This piece carries the motor, sensor and lower shaft ends of a 41 x 20 mm servo; in mm from the middle of the servo's floor, a bottom cover meets it at z 4.5 and a top cover at 15.2, both with M2 screws at (±18.2, ±7.7). The bottom cover is centred by its 39.4 x 18.4 opening, whose corners are cut off at x + y = 23.6, and the control board under this piece has its top face at z 4.0. The top cover's rim, 39.54 x 18.54 inside, goes round the deck down to z 14.85 and squeezes an O-ring of 0.8 cord that lies on z 14.2. A 16 x 15 motor stands at (-11, 0), face at z 20.1, with two M1.6 threads on an 11 circle at 57° and 237°; a potentiometer hangs at (10.7, 0), face at z 13.2, with M1.6 screws at y ±6.8, and both have a 4.0 pilot and a 1.6 peg 6 towards +x. Gear bushes of 2.02 enter at (-13.42, 3.58) and (-7.56, -1.97) from z 21.1, one of 2.52 at (0.35, -0.36) from z 15.2 under a 5.04 pinion, and a 6-bore bearing stands on z 15.7 above the sensor; expect 245 N sideways, 2.5 W of lasting heat, dust, and 10,000 a year.

Shaft distances decide how the gears run, so deck, motor housing and outer wall are one piece of 6061. It is milled from bar in two set-ups, with every gear seat cut in the first, and black anodised.

The motor's bore is 16.2 mm, which leaves 0.1 mm all round for thermal paste. Three grooves, 1 wide and 0.4 deep, add about a quarter to the outer skin and leave at least 0.9 mm of metal, at the screw threads.

The deck is 2 mm thick to grip the large bush; the roof over the motor is 1 mm. The bearing slips on a hollow 5.99 mm boss with a 7 mm shoulder, and the sensor's shaft rises through it. A 5.4 mm bore clears the pinion where it comes close to the housing.

At the housing's flat end the motor bore would break through with thin edges, so a window 9 mm wide removes them.

The model, in build123d:

```python
"""Middle case. Finned wall, gear deck and motor housing in one piece; its levels count from the servo's floor."""

import math
from collections import namedtuple
from build123d import *

LENGTH = 41
WIDTH = 20
CORNER = 2
SCREW_X, SCREW_Y = 18.2, 7.7
CASE_THREAD = 2
SEAM_BREAK = 0.1
LEAD_IN = 0.2
SPIGOT_PLAY = 0.05
ROOM_CORNER = 3.2
BOTTOM_H = 4.5
BOARD_ROOM = (19.7, 9.2, 23.6)
MIDDLE_H = 9.7
GROOVES, GROOVE_W, GROOVE_DEPTH, GROOVE_PITCH = 3, 1, 0.4, 2.3
SPIGOT_H = 0.5
CASE_ROOM, ROOM_START, THROAT = (19.1, 8.6, 22.8), -3.6, 10
MOTOR_BORE = 16.2
DECK_STEP, DECK_INSET, DECK_CHAMFER = 1, 0.75, 0.15
SCREW_MOUTH, SCREW_MOUTH_H = 2.2, 0.5
HOUSING_X, HOUSING_R, HOUSING_H, HOUSING_SIDE, HOUSING_END = -10.7, 9.1, 6.9, 8.9, -18.4
ROOF, WINDOW_W, WINDOW_R = 1, 9, 10
DECK_T, PINION_ROOM, SHOULDER_D, BOSS_D = 2, 5.4, 7, 5.99  # 6 g6 for the MR106
PILOT_HOLE, PEG_HOLE, MOTOR_SINK = 4.02, 1.7, 0.1
Stage = namedtuple("Stage", "module pinion wheel")
Bush = namedtuple("Bush", "seat flange_d flange_t depth bore")
STAGE_1 = Stage(0.3, 9, 19)
STAGE_2, STAGE_3, STAGE_4 = Stage(0.3, 10, 43), Stage(0.3, 10, 43), Stage(0.4, 10, 41)
PINION_SHIFT = 0.4
SLIP_BORE = 1.52
PRESS_BORE = 1.48
SHORT_BUSH, LONG_BUSH = Bush(2, 2.4, 0.2, 1, SLIP_BORE), Bush(2.5, 3.2, 0.25, 2.2, PRESS_BORE)
OUTPUT_X, MOTOR_X = 10.7, -11
GEAR_3_ANGLE, GEAR_2_ANGLE = 182, 191.5  # each axis as seen from the next slower one
OUTPUT_GAP = 0.3
BEARING_POCKET = 2.7
BEARING_W = 2.5
PEG_X = 6
MOTOR_PCD = 11
MOTOR_ANGLE = 237
MOTOR_CLEAR = 1.7
POT_EAR_Y = 6.8
MOTOR_SCREW_HEAD = 2.4
POT_THREAD = 1.6
Z_DECK = BOTTOM_H + MIDDLE_H
Z_DECK_TOP = Z_DECK + DECK_STEP
Z_CEILING = Z_DECK_TOP - DECK_T
Z_ROOF = Z_DECK + HOUSING_H
Z_MOTOR = Z_ROOF - ROOF
Z_OUTPUT = Z_DECK_TOP + OUTPUT_GAP
Z_LOWER_BEARING = Z_OUTPUT + BEARING_POCKET - BEARING_W
Z_BOSS = Z_LOWER_BEARING + BEARING_W
CASE_SCREWS = [(i * SCREW_X, j * SCREW_Y) for i, j in ((-1, -1), (1, -1), (1, 1), (-1, 1))]
GROOVE_Z = [BOTTOM_H + MIDDLE_H / 2 + (k - (GROOVES - 1) / 2) * GROOVE_PITCH for k in range(GROOVES)]
ON_BASE = (Align.CENTER, Align.CENTER, Align.MIN)


def polar(radius, degrees, centre=(0, 0)):
    return (centre[0] + radius * math.cos(math.radians(degrees)), centre[1] + radius * math.sin(math.radians(degrees)))


def direction(start, end):
    return math.degrees(math.atan2(end[1] - start[1], end[0] - start[0]))


def centre_distance(stage):
    return stage.module * ((stage.wheel + stage.pinion) / 2 + PINION_SHIFT)


OUTPUT_AT, MOTOR_AT = (OUTPUT_X, 0), (MOTOR_X, 0)
GEAR_3_AT = polar(centre_distance(STAGE_4), GEAR_3_ANGLE, OUTPUT_AT)
GEAR_2_AT = polar(centre_distance(STAGE_3), GEAR_2_ANGLE, GEAR_3_AT)
BASE, FIRST, SECOND = math.dist(MOTOR_AT, GEAR_2_AT), centre_distance(STAGE_1), centre_distance(STAGE_2)
APEX = math.degrees(math.acos((BASE**2 + FIRST**2 - SECOND**2) / (2 * BASE * FIRST)))
GEAR_1_AT = polar(FIRST, direction(MOTOR_AT, GEAR_2_AT) + APEX, MOTOR_AT)
MOTOR_HOLES = [polar(MOTOR_PCD / 2, MOTOR_ANGLE + turn) for turn in (0, 180)]
MOTOR_SCREWS = [(MOTOR_X + x, y) for x, y in MOTOR_HOLES]
POT_SCREWS = [(OUTPUT_X, side * POT_EAR_Y) for side in (-1, 1)]
MOTOR_PEG, POT_PEG = (MOTOR_X + PEG_X, 0), (OUTPUT_X + PEG_X, 0)
ROOF_GEARS = (GEAR_1_AT, GEAR_2_AT)


def room_corners(size, grow=0):
    x, y, corner = size[0] + grow, size[1] + grow, size[2] + grow * math.sqrt(2)
    half = [(x, x - corner), (x, corner - x), (corner - y, y), (y - corner, y)]
    return half + [(-u, -v) for u, v in half]


def room(size, grow=0):
    """An oblong whose corners are cut off to leave metal round the case screws."""
    with BuildSketch(mode=Mode.PRIVATE) as outline:
        Polygon(*room_corners(size, grow), align=None)
        fillet(outline.vertices(), ROOM_CORNER + grow)
    return outline.sketch


def sensor_room():
    """The part of the middle case's room that lies beside the motor."""
    with BuildSketch(mode=Mode.PRIVATE) as outline:
        add(room(CASE_ROOM))
        with Locations((ROOM_START, 0)):
            Rectangle(LENGTH, WIDTH, align=(Align.MIN, Align.CENTER), mode=Mode.INTERSECT)
        fillet(outline.vertices().group_by(Axis.X)[0], ROOM_CORNER)
    return outline.sketch


def footprint(inset=0):
    with BuildSketch(mode=Mode.PRIVATE) as outline:
        RectangleRounded(LENGTH - 2 * inset, WIDTH - 2 * inset, CORNER - inset)
    return outline.sketch


def level(z):
    return Plane.XY.offset(z)


def lead_in(place, z, diameter, size, opens=1):
    """The chamfer at the mouth of a hole that opens upward (1) or downward (-1) at z, to be cut away."""
    with BuildPart(mode=Mode.PRIVATE) as cone:
        with Locations(Plane((*place, z), z_dir=(0, 0, -opens))):
            Cone(diameter / 2 + size, diameter / 2, size, align=ON_BASE)
    return cone.part


def case_opening():
    with BuildSketch(mode=Mode.PRIVATE) as opening:
        add(sensor_room())
        with Locations(MOTOR_AT):
            Circle(MOTOR_BORE / 2)
            Rectangle(-MOTOR_X, THROAT, align=(Align.MIN, Align.CENTER))
    return opening.sketch


def housing_outline():
    with BuildSketch(mode=Mode.PRIVATE) as outline:
        with Locations((HOUSING_X, 0)):
            Circle(HOUSING_R)
        with Locations((HOUSING_END, 0)):
            Rectangle(LENGTH, 2 * HOUSING_SIDE, align=(Align.MIN, Align.CENTER), mode=Mode.INTERSECT)
    return outline.sketch


WINDOW_AT = (HOUSING_END - math.sqrt(WINDOW_R**2 - (WINDOW_W / 2) ** 2), 0)

with BuildPart() as case:
    extrude(level(BOTTOM_H) * footprint(), MIDDLE_H)
    chamfer(case.edges().filter_by(Plane.XY), SEAM_BREAK)
    with BuildSketch(*[level(z) for z in GROOVE_Z]):
        add(footprint(-1))
        add(footprint(GROOVE_DEPTH), mode=Mode.SUBTRACT)
    extrude(amount=GROOVE_W / 2, both=True, mode=Mode.SUBTRACT)
    # the spigot centres the bottom cover and is the board's seat; the deck centres the top cover
    extrude(level(BOTTOM_H) * room(BOARD_ROOM, -SPIGOT_PLAY), SPIGOT_H, dir=(0, 0, -1))
    chamfer(case.edges().group_by(Axis.Z)[0], LEAD_IN)
    extrude(level(Z_DECK) * footprint(DECK_INSET), DECK_STEP)
    chamfer(case.edges().group_by(Axis.Z)[-1], DECK_CHAMFER)
    # boss and shoulder for the lower bearing
    with Locations((*OUTPUT_AT, Z_DECK_TOP)):
        Cylinder(SHOULDER_D / 2, Z_LOWER_BEARING - Z_DECK_TOP, align=ON_BASE)
        Cylinder(BOSS_D / 2, Z_BOSS - Z_DECK_TOP, align=ON_BASE)
    chamfer(case.edges().group_by(Axis.Z)[-1], LEAD_IN)
    # motor housing, with room for the third pinion and a window at its end
    extrude(level(Z_DECK_TOP) * housing_outline(), Z_ROOF - Z_DECK_TOP)
    with Locations((*GEAR_3_AT, Z_DECK_TOP)):
        Cylinder(PINION_ROOM / 2, HOUSING_H, align=ON_BASE, mode=Mode.SUBTRACT)
    with Locations((*WINDOW_AT, Z_DECK_TOP)):
        Cylinder(WINDOW_R, Z_MOTOR - Z_DECK_TOP, align=ON_BASE, mode=Mode.SUBTRACT)
    # rooms, from below
    extrude(room(CASE_ROOM), BOTTOM_H, mode=Mode.SUBTRACT)
    extrude(case_opening(), Z_CEILING, mode=Mode.SUBTRACT)
    with Locations(MOTOR_AT):
        Cylinder(MOTOR_BORE / 2, Z_MOTOR, align=ON_BASE, mode=Mode.SUBTRACT)
        Cylinder(MOTOR_BORE / 2 + LEAD_IN, BOTTOM_H, align=ON_BASE, mode=Mode.SUBTRACT)
    add(lead_in(MOTOR_AT, BOTTOM_H, MOTOR_BORE, LEAD_IN, -1), mode=Mode.SUBTRACT)
    # a pilot centres motor and potentiometer, and a peg lets each seat one way round only
    with Locations(MOTOR_AT, OUTPUT_AT):
        Hole(PILOT_HOLE / 2)
    add([lead_in(place, z, PILOT_HOLE, LEAD_IN, -1) for place, z in ((MOTOR_AT, Z_MOTOR), (OUTPUT_AT, Z_CEILING))], mode=Mode.SUBTRACT)
    with Locations(MOTOR_PEG, POT_PEG):
        Hole(PEG_HOLE / 2)
    for places, z, size in ((ROOF_GEARS, Z_ROOF, SHORT_BUSH), ([GEAR_3_AT], Z_DECK_TOP, LONG_BUSH)):
        with Locations(*[(*place, z) for place in places]):
            CounterSinkHole(size.seat / 2, size.seat / 2 + SEAM_BREAK, DECK_T, 90)
    with Locations(*[(x, y, Z_ROOF) for x, y in MOTOR_SCREWS]):
        CounterSinkHole(MOTOR_CLEAR / 2, MOTOR_SCREW_HEAD / 2 + MOTOR_SINK, ROOF, 90)
    with Locations(*POT_SCREWS):
        Hole(POT_THREAD / 2)
    with Locations(*[(*place, Z_DECK_TOP) for place in CASE_SCREWS]):
        CounterBoreHole(CASE_THREAD / 2, SCREW_MOUTH / 2, SCREW_MOUTH_H)

result = case.part
```
